The pin is the axle for two track rollers at one end of a valve drive's crosspiece. There is one at each end, which makes 120 a year.

Measure outward from the crosspiece's end face. The crosspiece has a blind hole of 24.95 mm, 30 deep, with a grease passage of 4.2 mm entering at the middle of its floor. The rollers have inner rings of 25 mm bore and 25 mm width, which sit side by side against the face and end at 50. Each wants grease at the middle of its width. A cap outside them, held by a central M5 screw, must clamp both rings against the crosspiece.

When the valve is clamped, the inner roller pushes the pin sideways with 12.5 kN and the outer one pushes back with the same force. The rings must slide on by hand. The drive runs half a million cycles, outside the vacuum, and gets hot during bakes.

The two roller forces are equal and opposite with centres 25 mm apart, so the pin carries 12.5 kN x 25 mm = 312 N m from the inner roller into the crosspiece. On a 24.98 mm pin that is 312,000 / 1530 mm³ = 204 MPa. 42CrMo4 takes this as sold, and as the rings do not turn on the pin it needs no hardening. The inner roller's grease hole lies where the bending is greatest, and would more than double the stress there if it faced along the roller forces. So the pin must be pressed in with its side holes square to those forces, where the bending stress is near zero.

One plain diameter serves both fits. It is 0.02 mm under the rings' bore, so they slide on, and 0.03 mm over the crosspiece's hole, so it presses in. A pin without steps can be turned and then ground centreless in one pass. The inner end has a slight taper to start the press.

At 79.7 mm long the pin ends 0.3 mm short of the outer ring's face, so the cap bears on the rings and not on the pin.

A 4.2 mm bore brings the grease through, and 2.5 mm side holes let it out under the middle of each roller. Its outer end is tapped M5 for the cap.

CAD program (CadQuery, mm):

```python
"""Roller pin. About its inner end. It carries a cam roller and a guide roller side by side, and is hollow for their grease."""

import cadquery as cq

CORE = {3: 2.5, 4: 3.3, 5: 4.2, 6: 5, 8: 6.8, 10: 8.5}
TAP_DEPTH = {3: 8, 4: 10, 5: 10, 8: 16}
BREAK = 0.5
UNDERSIZE = 0.02  # of the pin against the rings' bore, so that they slide on
ROLLER_BORE = 25
ROLLER_W = 25
PIN_D, PIN_IN, PIN_SHORT = ROLLER_BORE - UNDERSIZE, 30, 0.3  # a pin ends short of its roller, so that the cap clamps the ring
PIN_L = PIN_IN + 2 * ROLLER_W - PIN_SHORT
GREASE_D = 2.5
PIN_GREASE = [PIN_IN + (i + 0.5) * ROLLER_W for i in range(2)]


r, bore = PIN_D / 2, CORE[5] / 2
part = (
    cq.Workplane("XZ")
    .polyline([(bore, 0), (r - BREAK, 0), (r, 3 * BREAK), (r, PIN_L - BREAK), (r - BREAK, PIN_L), (bore, PIN_L)])
    .close()
    .revolve(360, (0, 0), (0, 1))
)
part = part.cut(cq.Workplane("XY", origin=(0, 0, PIN_L)).circle(5 / 2).extrude(-TAP_DEPTH[5]))  # M5
grease = cq.Workplane("XZ").pushPoints([(0, z) for z in PIN_GREASE]).circle(GREASE_D / 2).extrude(PIN_D)

result = part.cut(grease)
```
